Four V-shaped shares of 1.5 mm stainless sheet open seed furrows, and behind each a stainless tube, 18 mm across, drops the seed. This part carries all eight and sits flat under the steel plate of a soil tool. From the plate's middle, the tubes stand at ±40 and ±120 mm on one line across. The point of each share is 15 mm ahead of its tube's centre. In light soil a share may be dragged back with 40 N, about 70 mm below this part. Between other brackets under the plate there are 316 mm of length. Each tube reaches from 36 mm below the plate's underside to 18 mm above it, through a 19 mm hole, and has a seed hose clipped to its top. A soil roller, 24 mm across, runs across below; its axis is 16 mm behind the tubes' centres and 54 mm below the plate's underside, and a screw at each end holds it. The set should come off in one piece for cleaning; one is needed a year.

Shares and tubes are stainless, so I make the bar from stainless too and weld everything to it. The tool then loses all four rows in one piece, but not by the bar's two screws alone. The tubes must sink 18 mm to leave the plate, and would meet the roller after about 8 mm. So first take the four hoses off the tubes, and the roller off its two screws; then undo the bar's two.

It is a flat strip, 290 × 36 mm and 3 mm thick, which leaves 13 mm free at each end. The 18.3 mm holes let the tubes pass through and set their places for welding. The front edge lies 5 mm ahead of the shares' points, so each has metal above it for its weld.

Two M5 screws stand at ±80 mm, midway between rows. The drag, 4 × 40 N at 70 mm, tips the bar about its rear edge with 11 N·m. That edge is 18 mm behind the screws, so each holds about 310 N, which is little for M5. A fold for stiffness isn't needed, because the plate backs the strip. Laser cutting does it all.

The part in FreeCAD (millimetres):

```python
"""Furrower bar.

x runs forward from a line 9 mm ahead of the plate's middle, y runs across from its middle; the top, z = 3, lies against the plate.
"""

import FreeCAD as App
import Part
from FreeCAD import Vector

SHEET = 3
CLEAR = {2.5: 2.9, 3: 3.4, 4: 4.5, 5: 5.5, 6: 6.6}
ROWS = (-120, -40, 40, 120)
FURROW_BAR, FURROW_BAR_X, FURROW_SCREW_Y, SEED_HOLE_X = (36, 290), -49, 80, -51
BOOT_D = 18
BOTH = (-1, 1)


def plate(xs, ys, holes, radius=3):
    """A rectangle of sheet on z = 0 with (x, y, diameter) holes."""
    sheet = Part.makeBox(xs[1] - xs[0], ys[1] - ys[0], SHEET, Vector(xs[0], ys[0], 0))
    corners = [e for e in sheet.Edges if e.BoundBox.ZLength > SHEET / 2]
    sheet = sheet.makeFillet(radius, corners)
    return sheet.cut([Part.makeCylinder(d / 2, SHEET + 2, Vector(x, y, -1)) for x, y, d in holes])


FURROW_HOLES = [(FURROW_BAR_X, s * FURROW_SCREW_Y) for s in BOTH]
SEED_HOLES = [(SEED_HOLE_X, y) for y in ROWS]

half = FURROW_BAR[0] / 2

result = plate((FURROW_BAR_X - half, FURROW_BAR_X + half), (-FURROW_BAR[1] / 2, FURROW_BAR[1] / 2), [(*at, CLEAR[5]) for at in FURROW_HOLES] + [(*at, BOOT_D + 0.3) for at in SEED_HOLES])
Part.show(result)
```
